We need a shelf for the autopilot in the middle of a small quadcopter, 300 a year. Take its centre as datum, x toward the tail, in mm.

It stands on four M3 threaded posts at (±22.5, ±22.5). The autopilot, 85 x 44 and 35 g, lies on two pads 12.5 x 25 at x = ±28, only 2 above the shelf. Below, four countersunk screws with 6.7 heads hold the arms at (±39.9, ±13.0). They must come out upward with the shelf in place.

A receiver's servo plug, 7.6 wide, has to be tied down with its lead's coil at the tail, at y = 12, round x = 49, by a 2.5 wide cable tie. The body's standoffs, 5.5 across, are at (±47.9, ±26.9). Bare battery joints lie 10 below.

The load is trivial, so the other duties shape this plate. Phenolic laminate insulates it from the joints below, and 2 mm sheet is just thick enough for countersunk M3 heads. Flush heads keep clear of the autopilot, 2 mm above. It is routed to 88 x 54 mm, with 7 mm corners beside the standoffs.

Three of the arm screws come out through round-ended notches, 7.4 mm wide for their 6.7 mm heads. The fourth lies in line with the place for the servo plug. A notch there would cut the plug's support away, so it gets a closed hole instead, with about 2 mm of web at the thinnest.

The plug lies on a tongue that runs out to x = 54. Its neck is as wide as the plug, so one tie goes snugly round both. The end flares by 1.7 mm on each side and stops the tie from sliding off.

The part in CadQuery (millimetres):

```python
"""Deck."""

import math
import cadquery as cq

SIDES = (-1, 1)
CORNERS = ((-1, -1), (-1, 1), (1, 1), (1, -1))  # front left, front right, rear right, rear left
M3_HOLE = 3.2
WHEELBASE, DIAGONAL = 286, 48.7  # the diagonal's angle to the long axis
MOTOR_X, MOTOR_Y = WHEELBASE / 2 * math.cos(math.radians(DIAGONAL)), WHEELBASE / 2 * math.sin(math.radians(DIAGONAL))
ARM_ANGLE = 60
HEADINGS = (180 + ARM_ANGLE, 180 - ARM_ANGLE, ARM_ANGLE, -ARM_ANGLE)
PLATE_T = 2
ARM_SCREW = -109
COUNTERSINK = 6.8
DRIVER_WAY = 7.4  # width of the three notches and the hole through which the arm screws come out
POWER_PITCH = 45
PIN_PITCH = 2.54
DECK_L = 88
DECK_W = 54
DECK_T = PLATE_T
DECK_R = 7
RECEIVER_Y = 12
RECEIVER_PLUG_W = 3 * PIN_PITCH
TONGUE_NECK, TONGUE_END, TONGUE_FLARE = 51, 54, 1.7  # the flare keeps the tie on
ROOT_SCREWS = [
    (
        sx * MOTOR_X + ARM_SCREW * math.cos(math.radians(heading)),
        sy * MOTOR_Y + ARM_SCREW * math.sin(math.radians(heading)),
    )
    for (sx, sy), heading in zip(CORNERS, HEADINGS)
]
POWER_HOLES = [(sx * POWER_PITCH / 2, sy * POWER_PITCH / 2) for sx, sy in CORNERS]


def plate(corners, thickness):
    """A polygonal plate whose corners (x, y, radius) are rounded."""
    body = cq.Workplane("XY").polyline([corner[:2] for corner in corners]).close().extrude(thickness)
    for x, y, radius in corners:
        body = body.edges(cq.selectors.NearestToPointSelector((x, y, thickness / 2))).fillet(radius)
    return body


def notches(body, width, at, direction):
    """Cut round-ended notches that run from these places out to a plate's edge, along x."""
    return (
        body.faces(">Z").workplane(origin=(0, 0, 0))
        .pushPoints([(x + direction * width, y) for x, y in at])
        .slot2D(3 * width, width)
        .cutThruAll()
    )


end, side, neck = DECK_L / 2, DECK_W / 2, RECEIVER_PLUG_W / 2
flank = [(end, neck, 2), (TONGUE_NECK, neck, 2), (TONGUE_END, neck + TONGUE_FLARE, 0.5)]
tongue = [(x, RECEIVER_Y + s * y, radius) for s in SIDES for x, y, radius in flank[::-s]]
deck = plate([(-end, -side, DECK_R), (end, -side, DECK_R), *tongue, (end, side, DECK_R), (-end, side, DECK_R)], DECK_T)
deck = notches(deck, DRIVER_WAY, ROOT_SCREWS[:2], -1)
deck = notches(deck, DRIVER_WAY, ROOT_SCREWS[3:], 1)
deck = (
    deck.faces(">Z").workplane(origin=(0, 0, 0))
    .pushPoints(ROOT_SCREWS[2:3])
    .hole(DRIVER_WAY)
    .faces(">Z").workplane(origin=(0, 0, 0))
    .pushPoints(POWER_HOLES)
    .cskHole(M3_HOLE, COUNTERSINK, 90)
)

result = deck
```
